Dry purge gas can be fed to the motor space of a vacuum pump through a G1/8 connection in the side of its base. Many users run without purge gas, and then this part closes the connection.

- Datum: a flat seat 19 mm across, sunk 1 mm into the side of an aluminium body 149 mm in diameter.
- In the seat: a G1/8 thread, 11 mm deep, with a recess round it 14 mm across and 1.15 mm deep for a 10 x 1.5 O-ring.
- Room outwards from the seat: 30 mm.
- It is taken out and refitted with a common hand tool, for purging and whenever the shaft must be reached for balancing or a bearing change.
- Pressure: a few millibar inside, 1 bar outside.
- Quantity: 1,500 a year.

Air pushes this plug inwards with only 0.101 × π/4 × 14² = 16 N, so sealing and repeated use decide its shape. I turn it from 303 stainless, which cuts freely and is less likely to seize in an aluminium thread than an aluminium plug would be.

The head is 17 mm across, which fits the 19 mm seat with 1 mm to spare all round. Two flats 14 mm apart take a spanner. They come exactly to the edge of the 14 mm recess; any closer, they would start to uncover it. The head is 4 mm high because the seat lies 1 mm deep, and the spanner needs the 3 mm that stands out.

Below the head, a plain neck 1.15 mm long carries the O-ring, which is squeezed from 1.5 to 1.15 mm, or 23%. A relief 8.3 mm across follows, then about six turns of full thread. The shank ends 9 mm below the seat, so the head lands before the 11 mm thread runs out.

CAD program (CadQuery, mm):

```python
"""Purge plug."""

import cadquery as cq

G1_8 = (9.73, 0.907)
PLUG_GLAND = (14, 1.15)
PLUG_STUB = 9
PLUG_RELIEF = (8.3, 1.6)
PURGE_D, PURGE_H, PURGE_AF = 17, 4, 14

head = (
    cq.Workplane("XY")
    .circle(PURGE_D / 2)
    .extrude(PURGE_H)
    .edges("<Z")
    .chamfer(0.3)
    .edges(">Z")
    .chamfer(0.5)
    .intersect(
        cq.Workplane("XY").box(PURGE_AF, 2 * PURGE_AF, PURGE_H, centered=(True, True, False))
    )
)

stub = (
    cq.Workplane("XY")
    .circle(G1_8[0] / 2)
    .extrude(-PLUG_STUB)
    .edges("<Z")
    .chamfer(0.7)
)

relief = (
    cq.Workplane("XY", origin=(0, 0, -PLUG_GLAND[1] - PLUG_RELIEF[1]))
    .circle((G1_8[0] + 1) / 2)
    .circle(PLUG_RELIEF[0] / 2)
    .extrude(PLUG_RELIEF[1])
)

plug = head.union(stub).cut(relief)

result = plug
```
